This is the bar that a child ducks under to enter a kitchen tower, then has behind its back, and sometimes swings on: allow 530 N downward and 300 N outward at mid-span. Two upright sides, 440 mm apart, each hold an end in a pocket 6 mm deep, 22.8 mm in diameter, with a flat floor 8.4 mm below the axis and 3 mm corners. Along that axis an M6 bolt reaches 54.5 mm past each side's inner face, threaded over its last 30 mm, and must keep 6 mm of thread in its barrel nut, 10 mm in diameter and 10 mm long, when slackened by 20 mm. Small hands grip the bar daily, and 3,000 a year are needed.

Swinging decides the material. At 22 mm diameter, 530 N gives 530 × 440/4 over π × 22³/32, or 56 MPa. Straight-grained, knot-free beech breaks at about twice that, so the grain runs along the bar.

The bar is sawn from rod to 452 mm and ends on the pocket floors. A flat 3 mm deep under each end stops the bar from turning: its two edges rest on the pocket's 3 mm corners, which hold it about 0.2 mm clear of the pocket's flat. 

Each bolt screws into a barrel nut 31 mm inside the side's face, where 8.5 mm of thread remains when it is slackened by 20 mm. There the bending moment is only about a seventh of that at mid-span, so the bar can spare the wood.

The nut bores enter from the same side as the flats. One routing set-up cuts both, the holes face down, and at least 4.7 mm of wood closes the top. The ends are bored in a jig, and the bar is painted.

CAD program (CadQuery, mm):

```python
"""Round rail."""

import cadquery as cq

SPAN = 440  # between the sides
HOUSING = 6  # depth of the pockets
HOUSED_L = SPAN + 2 * HOUSING  # the bar reaches into both sides
ROD_D = 22  # straight-grained beech, free of knots
FLAT_DEPTH, FLAT_L = 3, HOUSING + 0.5  # a flat under each end keys the round rail in its D-shaped pocket
BOLT_HOLE_D = 7
BOLT_HOLE_IN = 58  # from the side's inner face
BARREL_L = 10
BARREL_HOLE_D = 10.2
BARREL_Y = SPAN / 2 - 31
BOTH = (-1, 1)


def bolt_depth(length):
    return BOLT_HOLE_IN + (length - SPAN) / 2


def bolted(blank, length, thickness):
    """Each end takes a bolt, whose barrel nut stands on the floor of a cross bore."""
    barrel_holes = (
        cq.Workplane("XY", origin=(0, 0, BARREL_L / 2))
        .pushPoints([(0, s * BARREL_Y) for s in BOTH])
        .circle(BARREL_HOLE_D / 2)
        .extrude(-thickness)
    )
    return (
        blank
        .faces(">Y").workplane(origin=(0, 0, 0)).hole(BOLT_HOLE_D, bolt_depth(length))
        .faces("<Y").workplane(origin=(0, 0, 0)).hole(BOLT_HOLE_D, bolt_depth(length))
        .cut(barrel_holes)
    )


flats = (
    cq.Workplane("XY", origin=(0, 0, -ROD_D / 2))
    .pushPoints([(0, s * (HOUSED_L - FLAT_L) / 2) for s in BOTH])
    .box(ROD_D, FLAT_L, FLAT_DEPTH, centered=(True, True, False))
)
rod = cq.Workplane("XZ").circle(ROD_D / 2).extrude(HOUSED_L / 2, both=True).cut(flats)

result = bolted(rod, HOUSED_L, ROD_D)
```
